Design the sliding bar of a mitre gauge for a router table. Its slot is 19.05 mm wide and 9.53 mm deep, with an undercut 24 mm wide in the lowest 3 mm, and runs the full 800 mm of the worktop. Side play may be 0.2 mm at most.

Take the gauge's pivot as datum. The pivot screw has an M6 thread. Behind it, away from the cutter, come an M8 clamp screw at 50 mm and an M5 screw at 87 mm for the angle index. A bought washer, 22 mm across and 2.5 mm thick with an M4 countersunk screw, must run in the undercut, so that the gauge can't tip when its head hangs beyond the worktop's end. Nothing may stand above the worktop. The user pushes with up to 150 N. Yearly need: 1,500. Damp shop.

Sliding wear and four threads point to steel. I saw S235 flat bar, mill it to 18.95 x 9.3 mm and zinc plate it. That leaves 0.1 mm of play. The thickness keeps the top 9.525 - 9.3 = 0.225 mm below the worktop. In a bar as thick as the slot is deep, 0.008 mm of zinc on each face would already lift the top 0.016 mm above the worktop, and tolerances of 0.1 mm on both bar and slot could make that 0.216 mm, under the work. At 9.3 mm the top is then still 0.225 - 0.216 = 0.009 mm below.

The bar is 400 mm long, 300 mm of it ahead of the pivot. Most of it is therefore in the slot before the head reaches the worktop. With the whole bar guided, the play lets a point 160 mm from the pivot move only 0.1 x 160 / 400 = 0.04 mm.

The washer goes under the nose, as far from the head as possible. A step 26 mm long and 2.7 mm deep takes it, which lifts it 0.2 mm off the slot's floor and leaves 0.3 mm under the undercut's lips. The M4, M6, M8 and M5 holes are tapped right through the bar.

The part in FreeCAD (millimetres):

```python
"""Mitre bar."""

import FreeCAD as App
import Part
from FreeCAD import Vector

IN = 25.4
MITRE_W = 3 / 4 * IN
MITRE_DEEP = 3 / 8 * IN
BAR_L = 400
BAR_TAIL = 100
BAR_PLAY = 0.1
BAR_T = 9.3  # lies on the slot's floor, its top 0.225 below the worktop at z = 0
ARC_R = 50
POINTER_X = 87
SHOE_STEP = 26
SHOE_DEEP = 2.7
SHOE_X = BAR_TAIL - BAR_L + SHOE_STEP / 2
BAR_HOLES = [(SHOE_X, 4), (0, 6), (ARC_R, 8), (POINTER_X, 5)]

bar_w = MITRE_W - BAR_PLAY
bar = Part.makeBox(
    BAR_L, bar_w, BAR_T, Vector(BAR_TAIL - BAR_L, -bar_w / 2, -MITRE_DEEP)
)
for x, d in BAR_HOLES:
    bar = bar.cut(Part.makeCylinder(d / 2, MITRE_DEEP, Vector(x, 0, -MITRE_DEEP)))

shoe = Part.makeBox(
    SHOE_STEP,
    MITRE_W,
    SHOE_DEEP,
    Vector(SHOE_X - SHOE_STEP / 2, -MITRE_W / 2, -MITRE_DEEP),
)
bar = bar.cut(shoe)

result = bar.removeSplitter()
Part.show(result)
```
